- Job: the moving front skin of a round robot vacuum cleaner. It takes knocks and passes them to two switches.
- Datum: robot's axis, floor z = 0, nose −x; mm.
- Motion: 3 rearward. The robot has 3.4 kg and drives at 0.3 m/s.
- Inside it: chassis wall of radius 163.5, cut away behind the front opening, 146 wide and from z 27.5 to 72, so that the opening's lip can move in; deck edge of radius 164 at z 80.
- Behind its ends: side walls from x 20.5, radius 174.5 at z 22 and 173.8 at z 62, whose line it continues. A sensor 8 wide looks out at x 15.7.
- Below: a sliding strip, top at z 27, ending at x −17. It carries the bumper by four 2.2 screws from below, at radius 169, 122 and 150 degrees either side of the tail.
- Front sensor panel: 132 wide, z 34 to 66.5, to stay in view.
- Return springs press at (−123, ±120), z 50; switch levers at ±141 degrees, z 59 to 62.
- 50,000 a year.

A knock brings ½ × 3.4 × 0.3² = 0.15 J, which a 2.2 mm wall of ABS can take. It is injection moulded, with one slide for the front opening and an inner one for the opening's back, the ends and the screw bosses.

- At the top the inner edge has a radius of 167.4. That leaves 3.4 mm to the deck, enough for the 3 mm stroke.
- The ends stop near x 11, so the sensor at 15.7 looks out ahead of the side wall. Below, they come down to z 19 behind the strip's ends and hide the joint.
- The opening is 141 x 39.5 mm, with corners of 7 mm. It narrows inward by 3 degrees as a shallow funnel, and its lip closes the view into the space between bumper and chassis wall.
- The four screw bosses run out forward into the wall, so the inner slide can draw off them.

The model, in build123d:

```python
"""Bumper."""

import math
from build123d import *

THIN = 2.0
DRAFT, DEEP_DRAFT = 1.0, 0.6
BIG, SMALL = 2.9, 2.2  # thread-forming screws
PILOT = {BIG: 2.3, SMALL: 1.7}
HEIGHT, RADIUS = 97, 175
FOOT_R, SHOULDER_R, SHOULDER_Z, CURL = 174.5, 173.8, 62, 32
RIM_R = 169.6
RIM_Z = 79.4
BUMPER_END_X = 10.5
BUMPER_LOW_Z = 19
STRIP_END_X, STRIP_Z0, STRIP_Z1 = -17, 18, 27
OPENING_Y, OPENING_Z0, OPENING_Z1, OPENING_R = 70.5, 30.5, 70, 7
SIDE_Z0 = 22
TUB_R = 163.5
STRIP_SCREW_R = 169
STRIP_SCREW_ANGLES = (122, 150)


def polar(r, angle, about=(0, 0)):
    return about[0] + r * math.cos(math.radians(angle)), about[1] + r * math.sin(math.radians(angle))


def both(*points):
    """Each point on the right side, then its twin on the left."""
    return [(x, side * y) for x, y in points for side in (1, -1)]


STRIP_SCREWS = both(*(polar(STRIP_SCREW_R, a) for a in STRIP_SCREW_ANGLES))
CUT, KEEP = Mode.SUBTRACT, Mode.INTERSECT
ALONG_X = Plane.YZ  # sketches in y and z, extruded along x
ALONG_Y = Plane.XZ  # sketches in x and z, extruded along -y


def outline(points, r=0):
    """A closed sketch with corners of radius r. A third number is the radius of the arc that ends at that point (+ turns right)."""
    with BuildSketch() as sketch:
        with BuildLine():
            for a, b in zip([points[-1], *points], points):
                RadiusArc(a[:2], b[:2], b[2]) if len(b) > 2 else Line(a[:2], b)
        make_face()
        if r:
            fillet(sketch.vertices(), r)
    return sketch.face()


def rect(x0, x1, y0, y1, r=0):
    (x0, x1), (y0, y1) = sorted((x0, x1)), sorted((y0, y1))
    return outline([(x0, y0), (x1, y0), (x1, y1), (x0, y1)], r)


def disc(d, at=(0, 0)):
    return Face(Wire.make_circle(d / 2, Plane((at[0], at[1], 0))))


def discs(d, points):
    return [disc(d, at) for at in points]


def tangents(circles):
    """For circles (x, y, r) listed anticlockwise: the two ends of each straight that runs round them."""
    ends = []
    for a, b in zip(circles, [*circles[1:], circles[0]]):
        out = math.degrees(math.atan2(b[1] - a[1], b[0] - a[0]) - math.acos((a[2] - b[2]) / math.dist(a[:2], b[:2])))
        ends.append((polar(a[2], out, a), polar(b[2], out, b), out))
    return ends


def wrap(circles, grow=0):
    """The sketch that a belt round these circles would enclose."""
    circles = [(x, y, r + grow) for x, y, r in circles]
    ends, edges = tangents(circles), []
    for circle, (_, arrive, before), (leave, on, after) in zip(circles, [ends[-1], *ends], ends):
        edges += [Edge.make_three_point_arc(arrive, polar(circle[2], before + (after - before) % 360 / 2, circle), leave), Edge.make_line(leave, on)]
    return Face(Wire(edges))


def prism(sketch, z0, z1, draft=0, on=Plane.XY):
    """The sketch at z0, extruded to z1 and narrowing on its way by the draft."""
    way = (0, 0, math.copysign(1, z1 - z0))
    solid = extrude(Pos(0, 0, z0) * sketch, abs(z1 - z0), way, mode=Mode.PRIVATE).solid()
    if draft:
        solid = solid.draft([f for f in solid.faces() if abs(f.normal_at().Z) < 1e-6], Plane((0, 0, z0), z_dir=way), draft)
    return solid.moved(on.location)


def pad(sketches, z0, z1, draft=0, on=Plane.XY, mode=Mode.ADD):
    add([prism(s, z0, z1, draft, on) for s in (sketches if isinstance(sketches, list) else [sketches])], mode=mode)


def pocket(sketches, z0, z1, draft=0, on=Plane.XY):
    pad(sketches, z0, z1, draft, on, CUT)


def revolved(points, at=(0, 0), start=0, arc=360):
    """The profile (r, z), revolved about an upright axis."""
    solid = revolve(Plane.XZ * outline(points), Axis.Z, arc, mode=Mode.PRIVATE).solid()
    return solid.moved(Location((at[0], at[1], 0), (0, 0, start)))


def pilots(points, z0, z1, screw, on=Plane.XY):
    """Cored holes for thread-forming screws, open at z0."""
    pocket(discs(PILOT[screw] + 0.1, points), z0, z1, DEEP_DRAFT, on)


def skin(z0, inset=0, rim=(RIM_R, RIM_Z)):
    """The robot's side from z0 up to its rim, as the outside or, with inset, a face within the wall."""
    foot = SHOULDER_R + (FOOT_R - SHOULDER_R) * (SHOULDER_Z - z0) / (SHOULDER_Z - SIDE_Z0)
    return [(foot - inset, z0), (SHOULDER_R - inset, SHOULDER_Z), (rim[0] - inset, rim[1], -CURL)]


def within_skin(z0, inset=0, above=0):
    """All that lies inside that face."""
    return revolved([(0, z0), *skin(z0, inset), *([(RIM_R - inset, RIM_Z + above)] if above else []), (0, RIM_Z + above)])


def opening_plan(grow=0):
    return rect(-OPENING_Y - grow, OPENING_Y + grow, OPENING_Z0 - grow, OPENING_Z1 + grow, OPENING_R + grow)


def bumper_side_view():
    """Its ends, rounded above and below, come down behind the strip."""
    return outline([(-200, STRIP_Z1), (STRIP_END_X - 3, STRIP_Z1), (STRIP_END_X, STRIP_Z1 - 3, 3), (STRIP_END_X + 0.2, BUMPER_LOW_Z), (BUMPER_END_X - 4, BUMPER_LOW_Z),
                    (BUMPER_END_X + 1, BUMPER_LOW_Z + 5, -5), (BUMPER_END_X + 0.3, RIM_Z - 6), (BUMPER_END_X - 5.7, RIM_Z + 0.01, -6), (-200, RIM_Z + 0.01)])


with BuildPart() as bumper:
    add(within_skin(BUMPER_LOW_Z))
    add(within_skin(BUMPER_LOW_Z - 1, THIN + 0.2, 1), mode=CUT)
    pad(bumper_side_view(), -200, 200, on=ALONG_Y, mode=KEEP)
    # The front opening is a shallow funnel
    ring = within_skin(STRIP_Z1, 1) - prism(disc(2 * TUB_R + 2), 0, HEIGHT)
    add(prism(opening_plan(1.8), -RADIUS, -140, 3, ALONG_X) & ring)
    pocket(opening_plan(), -RADIUS, -140, 3, ALONG_X)
    # Bosses for the strip's screws run out into the wall
    for x, y in STRIP_SCREWS:
        boss = prism(wrap([(x, y, 2.4), (x - 12, y, 2.6)]), STRIP_Z1, HEIGHT) & prism(rect(y - 5, y + 5, STRIP_Z0, STRIP_Z1 + 9), x + 3, x - 15, -DRAFT, ALONG_X)
        add(boss & within_skin(STRIP_Z1, 1))
    pilots(STRIP_SCREWS, STRIP_Z1, STRIP_Z1 + 7.8, SMALL)

result = bumper.part
```
